A microphone's tilt joint is clamped by hand, and this is what the hand turns.

Datum: the outer face of a steel M6 washer, 12 mm across, on which the part bears.

- It pulls on an M6 bolt, pitch 1 mm, whose end stands 10.9 mm beyond the datum when tight.
- It must reach 800 N of pull, which takes about 1 N·m, with bare fingers.
- The mount's rim passes beside it. Measured from the bolt's axis, the rim is 15.6 mm away at the datum, 18 mm away 10 mm out, and 21 mm away 17 mm out. Fingers have to get between.
- It is loosened and tightened at every set-up, indoors.
- 20,000 a year; it shows, and should match white plastic parts.

Plastic threads wouldn't last at 800 N, so a standard steel M6 nut is moulded into a PA6-GF30 body. The nut pushes on a 3 mm floor: 800 N over about 53 mm² is 15 MPa, in plain compression.

Two wings span 28 mm, so 1 N·m needs about 36 N from finger and thumb. They start 10 mm out from the washer and reach nearly full width at 17 mm, where the rim has curved away. That leaves 7 mm for fingers at the tightest place, which is usable but not generous.

The body is 14.5 mm across, leaving 1.2 mm of plastic outside the nut's corners. Behind the nut the bore widens from about 7.9 to 8.8 mm and stays open to the end. The bolt can run through it, and the mould's core can hold the nut and draw out. The wings thicken from 3 to 3.6 mm toward the open end, which gives them draft.

The model, in CadQuery:

```python
"""Wing knob."""

import math

import cadquery as cq

BOLT_HOLE = 6.5
KNOB_L = 24
KNOB_D = 14.5
KNOB_SPAN = 28
KNOB_FLOOR = 3
HEX_AF = 10


def turned(*points):
    """Revolves an outline of (radius, height) about Z."""
    return cq.Workplane("XZ").polyline(points).close().revolve(360, (0, 0, 0), (0, 1, 0))


def make_knob_nut():
    return cq.Workplane("XY").polygon(6, HEX_AF / math.cos(math.pi / 6)).extrude(5.2)


body = turned((0, 0), (KNOB_D / 2 - 0.3, 0), (KNOB_D / 2, KNOB_L), (0, KNOB_L))

sections = [
    cq.Sketch().rect(span, thickness).vertices().fillet(0.8).moved(cq.Location((0, 0, z)))
    for z, span, thickness in ((10, 12, 3), (17, KNOB_SPAN - 0.4, 3.2), (KNOB_L, KNOB_SPAN, 3.6))
]
wings = cq.Workplane("XY").placeSketch(*sections).loft(ruled=True)

bore = turned(
    (0, 0),
    (BOLT_HOLE / 2, 0),
    (BOLT_HOLE / 2, KNOB_FLOOR),
    (3.8, KNOB_FLOOR + 1),
    (4.4, KNOB_L),
    (0, KNOB_L),
)

result = (
    body.union(wings)
    .cut(bore)
    .cut(make_knob_nut().translate((0, 0, KNOB_FLOOR)))  # moulded in
)
```
